- Needed: 4,000 a year, one for each robot.
- Gives a lid hinge a firm seat on top of a sheet steel post, and ties down the front of a plastic tub.
- Datum: centre plane of the post, and its rear face (y 0, forward positive).
- The post is a channel open to the front: 110 mm wide, 31 deep, 3 mm walls. Its height is cut to suit this part.
- The hinge has a flat foot, 6 mm thick, from y 9 to 29. Four M4 x 12 screws hold it at x ±10 and ±26, y 23.7.
- The tub's flange, 3 mm thick, lies on the same level behind the foot. Two M4 x 10 screws hold it at x ±30, y -4.
- The open lid, with its load and someone leaning on it, can tip the foot forward with 30 N m, over its front edge about 5 mm ahead of the four screws.

Tipping over an edge only 5.3 mm from the screws, 30 N m puts 30,000 / 5.3 / 4 = 1,400 N on each of the four. The post's 3 mm sheet would give an M4 screw about four threads. Flat bar 8 mm thick gives room for the 6 mm of thread that the hinge screws reach and the 7 mm that the tub's screws reach.

The bar is 110 mm long, like the post is wide, so its ends are flush for welding. It is 40 mm deep: flush with the post in front and 9 mm over its rear face. The tub's two screws sit in that overhang, clear of the post's wall.

Bright bar already has the width, thickness and flatness that the hinge foot needs. So the work is one saw cut to length and six tapped holes in a jig. S235 welds well to the post. The threads are masked when the frame is powder coated.

The model, in OpenSCAD:

```openscad
// Hinge bar. It caps the post. The hinge's foot is screwed straight on it, and the tub stays it.
//
// Drawn where it stands in the robot: the post's rear face, y 0 in the brief, lies at y 115 here, and z is measured up from the floor.

$fn = 96;

SHOULDER_Z = 505; // top face of the bar
FOOT_Y = [124, 146]; // rear edge of the hinge's foot, and front of the bar, 2 ahead of the foot
MAST_X = 55;
BAR_SIZE = [40, 8];
HINGE_SCREWS = [[10, 138.7], [26, 138.7]];
TIE_SCREWS = [[30, 111]];
SIDES = [1, -1];
eps = 0.01;

// Holes along z, at the points and their mirror images on the left.
module drill(d, points, start, end) {
    for (s = SIDES, p = points)
        translate([s * p[0], p[1], start - eps])
            cylinder(d = d, h = end - start + 2 * eps);
}

difference() {
    translate([-MAST_X, FOOT_Y[1] - BAR_SIZE[0], SHOULDER_Z - BAR_SIZE[1]])
        cube([2 * MAST_X, BAR_SIZE[0], BAR_SIZE[1]]);
    drill(4, concat(HINGE_SCREWS, TIE_SCREWS), SHOULDER_Z - BAR_SIZE[1], SHOULDER_Z);
}
```
